A short air cylinder with an oval bore, 40 mm high and with end centres 60 mm apart, needs its rear end closed at up to 10 bar. From the centre of the joint face, two 14 mm guide rods pass out at 30 mm to each side; each brings up to 490 N of side load and slides 35 mm. The oval piston comes back to 13 mm before the joint face, where a polyurethane buffer, 10 mm across and 15 long, must stop it; cones on the rods reach 2 mm further, and everything may come 2.5 mm closer as the buffer gives. Air enters from the front side by a G1/8 fitting. Six M6 × 120 screws from behind clamp the whole stack, with 96 mm of other blocks under them and 12 mm of thread to fill. They stand 28.5 mm above and below the centre, in each row two at 36 mm to either side and one between, 10 mm toward the fitting's side above and 10 mm away from it below. Those blocks are 120 mm wide and 70 high, and a T-slot for size 8 proximity switches, open at the top and 10 mm off centre away from the fitting, runs on through the cover. 400 are made each year.

Milled from 6061 flat bar, the cover gets its spigot and both rod seats in one set-up, so the rods line up with the cylinder.

A bush 18 mm long and a 5 mm seal with its room need 24 mm of depth. The plate is only 19 mm thick, so an oval spigot 8 mm long adds the rest and centres the cover in the bore. Its face is 3 mm from the cones, and 0.5 mm is left when the buffer has given 2.5. The buffer's pocket grips its foot and lets it stand 5 mm out; the wider mouth gives it room to bulge.

Out to the O-ring groove's outer wall, less the two rods, 10 bar pushes with 4.4 kN, or 735 N a screw. The heads sit in notches 7 mm deep, so the grip is 96 + 12 = 108 mm and 12 mm of thread remains. The port's cross hole meets a hole from the spigot's face, clear of the bush seats.

The part in FreeCAD (millimetres):

```python
"""End cover."""

import math
import FreeCAD as App
import Part
from FreeCAD import Vector

BODY_W, BODY_H = 120, 70
EDGE = 1.5  # chamfer along the four long edges
SEAM = 0.3  # chamfer round each joint face
LEAD = 0.5  # lead-in of seats and spigots
DRILL_POINT = 140
TAP_LEAD, TAP_MOUTH = 2.5, 0.2  # pitches that a tap runs on past the full thread, whose depth the sizes give; the countersink
BORE_Y = 30
BORES = [(-BORE_Y, 0), (BORE_Y, 0)]
SLOT_NECK, SLOT_LIP, SLOT_W, SLOT_DEPTH = 5.2, 2, 6.6, 6.5  # T-slot for size 8 proximity switches
MODULE_SLOT_Y = 10
TIE_CLEAR = 6.6
TIE_Y, TIE_MID_Y, TIE_Z = 36, 10, 28.5
NOTCH_W, NOTCH_DEPTH = 11, 7
CAP_TIES = [(y, s * TIE_Z) for s in (1, -1) for y in (-TIE_Y, s * TIE_MID_Y, TIE_Y)]
MODULE_TIES = [(-y, z) for y, z in CAP_TIES]
PORT_D, PORT_PITCH, PORT_CORE, PORT_THREAD = 9.728, 0.907, 8.8, 8  # G1/8, ISO 228
CROSS_D = 5.2
DUCT_D = 4
CORD_GROOVE = 2.7
CORD_DEPTH = 1.5
FACE_GROOVE_R = 24.1
BARREL_L = 64
COVER_L, COVER_PORT_X, COVER_PORT_Z = 19, 10, 18
COVER_SPIGOT_L, COVER_SPIGOT_D, COVER_FEED = 8, 39.9, (-15, 16.5)  # clear of the rods' cones while the buffer gives
MID_STROKE = 35  # of the oval piston and its rods
OVAL_T = 16
TAIL_D = 14
STOP_BUFFER_L = 15
BUFFER_FOOT_D, BUFFER_FOOT_L, BUFFER_ROOM = 9.6, 4, 11.5  # its foot is gripped, and the rest has room to bulge
TAIL_BUSH, TAIL_SEAL = (TAIL_D, 25, 18), (TAIL_D, 22, 5)  # inside, outside, long; 490 N on 14 x 18 puts 1.9 MPa on a bush
BARB = 0.3
BARB_L = 2
BARB_ROOM = 0.1
SEAL_ROOM, ROD_ROOM = 1, 0.5
RETURN_CUSHION = BARREL_L - COVER_SPIGOT_L - MID_STROKE - OVAL_T


def on_end(x, way, spots):
    """Places (y, z) on the face across the body at x, which looks along way."""
    turn = App.Rotation(Vector(0, 0, 1), Vector(way, 0, 0))
    return [App.Placement(Vector(x, y, z), turn) for y, z in spots]


def on_side(way, spots):
    """Places (x, z) on the front (-1) or the rear (1) side."""
    turn = App.Rotation(Vector(0, 0, 1), Vector(0, way, 0))
    return [App.Placement(Vector(x, way * BODY_W / 2, z), turn) for x, z in spots]


def cut_at(shape, places, tools):
    """Cuts the tools, which go down from the origin, into the shape at each place."""
    for place in places:
        for tool in tools:
            shape = shape.cut(tool.transformed(place.toMatrix()))
    return shape


def hole(d, depth, lead=0):
    """A hole into the face, with a chamfer at its mouth."""
    tools = [Part.makeCylinder(d / 2, depth, Vector(0, 0, -depth))]
    if lead:
        tools.append(Part.makeCone(d / 2, d / 2 + lead, lead, Vector(0, 0, -lead)))
    return tools


def drilled(d, depth):
    """A blind hole that ends in the drill's point."""
    point = d / 2 / math.tan(math.radians(DRILL_POINT / 2))
    return hole(d, depth) + [Part.makeCone(0, d / 2, point, Vector(0, 0, -depth - point))]


def tap_depth(pitch, full):
    """Where the tap's tip stops, to leave full thread so deep."""
    return full + TAP_LEAD * pitch


def core_depth(pitch, full):
    """How deep a blind thread is drilled."""
    return tap_depth(pitch, full) + 3 * pitch


def tapped(d, pitch, full, core):
    return hole(d, tap_depth(pitch, full), TAP_MOUTH) + hole(core, core_depth(pitch, full))


def slot(a, b, d):
    """A face across the body, d wide, with round ends about a and b."""
    along = (b - a).normalize() * (d / 2)
    side = Vector(1, 0, 0).cross(along)
    return Part.Face(Part.Wire([
        Part.LineSegment(a + side, b + side).toShape(),
        Part.Arc(b + side, b + along, b - side).toShape(),
        Part.LineSegment(b - side, a - side).toShape(),
        Part.Arc(a - side, a - along, a + side).toShape(),
    ]))


def oval(d):
    """The outline round both bores, d high."""
    return slot(Vector(0, -BORE_Y, 0), Vector(0, BORE_Y, 0), d)


def section(points):
    """A face across the body at x = 0, from its corners (y, z)."""
    corners = [Vector(0, y, z) for y, z in points]
    return Part.Face(Part.makePolygon(corners + corners[:1]))


def t_slot(y, z):
    """Section of a sensor slot with its mouth at (y, z), which opens upward."""
    neck, wide = SLOT_NECK / 2, SLOT_W / 2
    lip, foot = z - SLOT_LIP, z - SLOT_DEPTH
    return section([
        (y - neck, z), (y - neck, lip), (y - wide, lip), (y - wide, foot),
        (y + wide, foot), (y + wide, lip), (y + neck, lip), (y + neck, z),
    ])


def plain_section():
    w, h = BODY_W / 2, BODY_H / 2
    return section([
        (-w + EDGE, -h), (w - EDGE, -h), (w, -h + EDGE), (w, h - EDGE),
        (w - EDGE, h), (-w + EDGE, h), (-w, h - EDGE), (-w, -h + EDGE),
    ])


def block(length):
    """A length of the plain section, with the edges of both joint faces broken."""
    body = plain_section().extrude(Vector(length, 0, 0))
    ends = [e for e in body.Edges if min(e.CenterOfMass.x, length - e.CenterOfMass.x) < 1e-4]
    return body.makeChamfer(SEAM, ends)


def screw_notches(x, way, ties):
    """Counterbores for the screw heads, open to the top or the bottom."""
    return [
        slot(Vector(x, y, z), Vector(x, y, z + math.copysign(NOTCH_W, z)), NOTCH_W).extrude(
            Vector(-way * NOTCH_DEPTH, 0, 0))
        for y, z in ties
    ]


def barbed_seat(d, depth, lead):
    """The seat of an acetal ring, with the groove for its barb at the foot."""
    groove = Part.makeCylinder(d / 2 + BARB + BARB_ROOM, BARB_L + BARB_ROOM, Vector(0, 0, -depth))
    return hole(d, depth, lead) + [groove]


def gland(bush, seal, length):
    """A rod's way through a block: the bush's seat, the seal's pocket behind it, then a clear hole."""
    return (barbed_seat(bush[1], bush[2], LEAD)
            + hole(seal[1], bush[2] + seal[2] + SEAL_ROOM)
            + hole(seal[0] + ROD_ROOM, length))


def stop_buffer_pocket(proud):
    """Holds a polyurethane buffer, which stands so far proud of the face."""
    return (hole(BUFFER_FOOT_D, STOP_BUFFER_L - proud)
            + hole(BUFFER_ROOM, STOP_BUFFER_L - proud - BUFFER_FOOT_L, SEAM))


part = block(COVER_L)
part = part.cut(t_slot(MODULE_SLOT_Y, BODY_H / 2).extrude(Vector(COVER_L, 0, 0)))

spigot = oval(COVER_SPIGOT_D).extrude(Vector(-COVER_SPIGOT_L, 0, 0))
rim = [e for e in spigot.Edges if e.CenterOfMass.x < -COVER_SPIGOT_L + 1e-4]
part = part.fuse(spigot.makeChamfer(LEAD, rim)).removeSplitter()

groove = oval(2 * FACE_GROOVE_R).extrude(Vector(CORD_DEPTH, 0, 0))
groove = groove.cut(oval(2 * (FACE_GROOVE_R - CORD_GROOVE)).extrude(Vector(CORD_DEPTH, 0, 0)))
part = part.cut(groove)

part = cut_at(part, on_end(-COVER_SPIGOT_L, -1, BORES),
              gland(TAIL_BUSH, TAIL_SEAL, COVER_SPIGOT_L + COVER_L))
part = cut_at(part, on_end(-COVER_SPIGOT_L, -1, [(0, 0)]), stop_buffer_pocket(RETURN_CUSHION))
part = cut_at(part, on_end(COVER_L, 1, MODULE_TIES), hole(TIE_CLEAR, COVER_L))
for notch in screw_notches(COVER_L, 1, MODULE_TIES):
    part = part.cut(notch)
part = cut_at(part, on_side(-1, [(COVER_PORT_X, COVER_PORT_Z)]),
              tapped(PORT_D, PORT_PITCH, PORT_THREAD, PORT_CORE)
              + hole(CROSS_D, BODY_W / 2 + COVER_FEED[0] + DUCT_D / 2))
part = cut_at(part, on_end(-COVER_SPIGOT_L, -1, [COVER_FEED]),
              drilled(DUCT_D, COVER_SPIGOT_L + COVER_PORT_X + DUCT_D / 2))

result = part.removeSplitter()
Part.show(result)
```
